The roof of a bench instrument's rear housing. Datum: centre line, outer roof face above the back of the case; sizes in mm.

- The outer face falls forward at 12°.
- It sits between side walls whose inner faces are 203.5 from the centre and outer faces 205. Their front is 88 ahead; its top edge is 21.7 below the datum and must be hidden.
- A hood's edge ends 92.5 ahead when shut. Open, its rubber strip lands about 10 ahead.
- Each side: a 10 mm hood pivot pin, 47 ahead and 30 below, passes through wall and roof. Springs of 20 diameter press on the inside with 815 N.
- Rear panel's inner face 1.5 ahead; M3 screws from behind at ±60 and ±170, 12 below. The walls' rear flanges reach in to ±187.
- A lining ends 2 below the outer face.
- The instrument runs on mains, and the rear panel's screws earth the roof.
- 150 a year.

The 2 mm over the lining decides the thickness: 1.5 mm DC01 measures 1.53 mm vertically on the slope and just clears. It is laser cut, bent on all four edges and powder coated.

The side flanges lie against the walls' inner faces, so the pivot pins that carry the hood also hold the roof. They are 36 mm deep. The springs bear down to 40 mm below the datum, and at the pin the flange reaches 46 mm. The pin holes are 10.5 mm.

The front lip is full width and 7 mm deep. It stands 0.2 mm in front of the walls, hides their top edge by about 4 mm, and stays clear of the hood's edge.

The rear flange leans 12° off square to the roof, so that it stands upright against the panel. It ends at ±186, 1 mm inside the walls' flanges, and has four 4.2 mm holes for pressed-in M3 nuts. The lands round these holes and the nuts' threads are kept free of powder, so that the screws earth the roof through the panel.

The part in build123d (millimetres):

```python
"""Top cover."""

from functools import cache
from math import cos, radians, tan
from build123d import *

WIDTH, DEPTH, BACK_Z = 410, 378, 385  # BACK_Z: the roof's rear edge
LEAN = 12  # the roof falls forward by this angle
TOWER_Y = 290  # front of the rear housing
LIP = 7  # the top cover's front lip
SHEET = 1.5
SEAM = 0.2  # gap between the front lip and the walls
WALL_FLANGE = 18
ROOF_SCREW_X = (-170, -60, 60, 170)
ROOF_SCREW_Z = 373
ROOF_SIDE, ROOF_BACK = 36, 20  # depth of the top cover's hidden flanges
HALF = WIDTH / 2
SLOPE = tan(radians(LEAN))
TURN = 2 * SHEET
PIVOT_Y, PIVOT_Z = 331, 355
PIVOT_D = 10
RIGHT = (1, 0, 0)
FRONT = (0, -1, 0)
ON_FLOOR = (Align.CENTER, Align.CENTER, Align.MIN)
CLINCH_HOLE = {3: 4.2, 4: 5.4}


def rods(places, way, d, length, mode=Mode.ADD):
    with Locations(*[Plane(p, z_dir=way) for p in places]):
        Cylinder(d / 2, length, align=ON_FLOOR, mode=mode)


def holes(places, way, d, depth):
    rods(places, way, d, depth, Mode.SUBTRACT)


def panel(plane, corners, t=SHEET):
    """A flat of sheet on plane; its corners are points of the piece."""
    with BuildSketch(plane) as flat:
        Polygon(*[tuple(plane.to_local_coords(Vector(c)))[:2] for c in corners], align=None)
    extrude(flat.sketch, amount=t, dir=plane.z_dir)


def fold(plane, ends, angle, t=SHEET, radius=None):
    """A bend on the edge between ends, whose flange lies to their left; gives the flange's plane. A positive angle folds toward the plane's normal."""
    normal, radius = plane.z_dir, radius or t
    a, b = (Vector(p) - normal * (Vector(p) - plane.origin).dot(normal) for p in ends)
    axis = Axis(a + normal * (t + radius if angle > 0 else -radius), b - a if angle > 0 else a - b)
    revolve(Face(Wire.make_polygon([a, b, b + normal * t, a + normal * t])), axis, abs(angle))
    return Plane(axis.position + (a - axis.position).rotate(axis, abs(angle)), x_dir=b - a, z_dir=normal.rotate(axis, abs(angle)))


def setback(angle, radius=TURN):
    return radius * tan(radians(angle / 2))


@cache
def make_top_cover():
    """The roof; the pivot pins and the rear panel hold it. The origin is on its top, over the back of the case."""
    c, x = cos(radians(LEAN)), HALF - SHEET - TURN
    on = lambda x, y: (x, y, y * SLOPE)
    lip_y = TOWER_Y - SEAM - SHEET - DEPTH
    front, back = lip_y + setback(90 - LEAN) * c, -SHEET - setback(90 + LEAN) * c
    top = Plane((0, 0, 0), x_dir=RIGHT, z_dir=(0, SLOPE, -1))
    with BuildPart() as cover:
        panel(top, [on(-x, front), on(x, front), on(x, back), on(-x, back)])
        lip, z = fold(top, [on(-x, front), on(x, front)], 90 - LEAN), lip_y * SLOPE
        panel(lip, [(-HALF, 0, z - setback(90 - LEAN)), (HALF, 0, z - setback(90 - LEAN)), (HALF, 0, z - LIP), (-HALF, 0, z - LIP)])
        reach, z = HALF - WALL_FLANGE - 1, -SHEET * SLOPE - setback(90 + LEAN)
        rear = fold(top, [on(reach, back), on(-reach, back)], 90 + LEAN)
        panel(rear, [(-reach, 0, z), (reach, 0, z), (reach, 0, -ROOF_BACK), (-reach, 0, -ROOF_BACK)])
        for s in (-1, 1):
            first, last = Vector(on(s * x, front + 2)), Vector(on(s * x, back - 1))
            side = fold(top, [first, last][::s], 90)
            panel(side, [first + top.z_dir * TURN, last + top.z_dir * TURN, last + top.z_dir * TURN + (0, 0, TURN - ROOF_SIDE), first + top.z_dir * TURN + (0, 0, TURN - ROOF_SIDE)])
            holes([(s * (HALF - SHEET), PIVOT_Y - DEPTH, PIVOT_Z - BACK_Z)], (-s, 0, 0), PIVOT_D + 0.5, SHEET)
        holes([(x, -SHEET, ROOF_SCREW_Z - BACK_Z) for x in ROOF_SCREW_X], FRONT, CLINCH_HOLE[3], SHEET)
    return cover.part


result = make_top_cover()
```
